A battery pack rides on a flat tray that slides sideways into a robot's bay. Two hold-downs, set across the pack, keep it from lifting or rattling when the robot drops off a door sill. Design the hold-down.

- Pack: 150 mm wide, 95 mm high, 8 kg, with a plastic case that must not be scuffed. A 6 mm foam pad is available to go on top.
- Tray: M5 threads 86.5 mm to each side of the pack's middle, level with its underside.
- The loaded tray passes an opening 196 mm wide, whose upper edge is 105 mm above the tray.
- Each hold-down takes 40 N upward, a jolt of 1 g.
- It is fitted on the bench with a screwdriver or key.
- Dry, indoors.
- 600 a year.

Only 10 mm lies between the pack's top and the opening's edge, so there is no room for a buckle or a clamp screw above it. A hat-shaped strip of 2 mm S235 uses 6 mm of that: 4 for the foam and 2 for the steel. Its top is 101 mm above the tray and passes with 4 mm to spare.

The foam is 6 mm thick, so the strip squeezes it by a third as its feet are screwed down. That takes up the packs' tolerance without adjustment. The legs are 151 mm apart inside, half a millimetre clear of the pack on each side.

The strip is 25 mm wide. With 40 N spread along its roof, the bending is about 45 MPa, well under the steel's yield. Feet with 5.5 mm holes reach 94 mm from the middle, inside the opening. It is laser cut, bent four times and zinc plated.

The part in CadQuery (millimetres):

```python
"""Battery strap."""

import cadquery as cq

pack_w = 150
pack_h = 95
strap_t = 2
strap_w = 25
strap_screw_y = 86.5
tray_w = 188
pad_gap = 4
CLEAR = {3: 3.4, 4: 4.5, 5: 5.5, 6: 6.6, 8: 9}


def hat(span, height, foot, t, width):
    """A bent hat, by its outer span and height, with feet that stand out."""
    leg, toe = span / 2, span / 2 + foot
    half = [(leg, height), (leg, t), (toe, t), (toe, 0), (leg - t, 0), (leg - t, height - t)]
    points = half + [(-y, z) for y, z in reversed(half)]

    def is_bend(edge):
        return abs(edge.Center().y) < toe - t / 2

    return (
        cq.Workplane("YZ")
        .polyline(points)
        .close()
        .extrude(width / 2, both=True)
        # inside radius of one thickness, outside radius of two
        .edges("|X and (not (<Z or >Z))")
        .filter(is_bend)
        .fillet(t)
        .edges("|X and (<Z or >Z)")
        .filter(is_bend)
        .fillet(2 * t)
    )


def hold_down(height):
    """The strap that goes over packs of this height and their pad."""
    span = pack_w + 1 + 2 * strap_t
    return hat(span, height + pad_gap + strap_t, (tray_w - span) / 2, strap_t, strap_w)


screw_holes = (
    cq.Workplane("XY")
    .pushPoints([(0, -strap_screw_y), (0, strap_screw_y)])
    .circle(CLEAR[5] / 2)
    .extrude(strap_t)
)

strap = hold_down(pack_h).cut(screw_holes)

result = strap
```
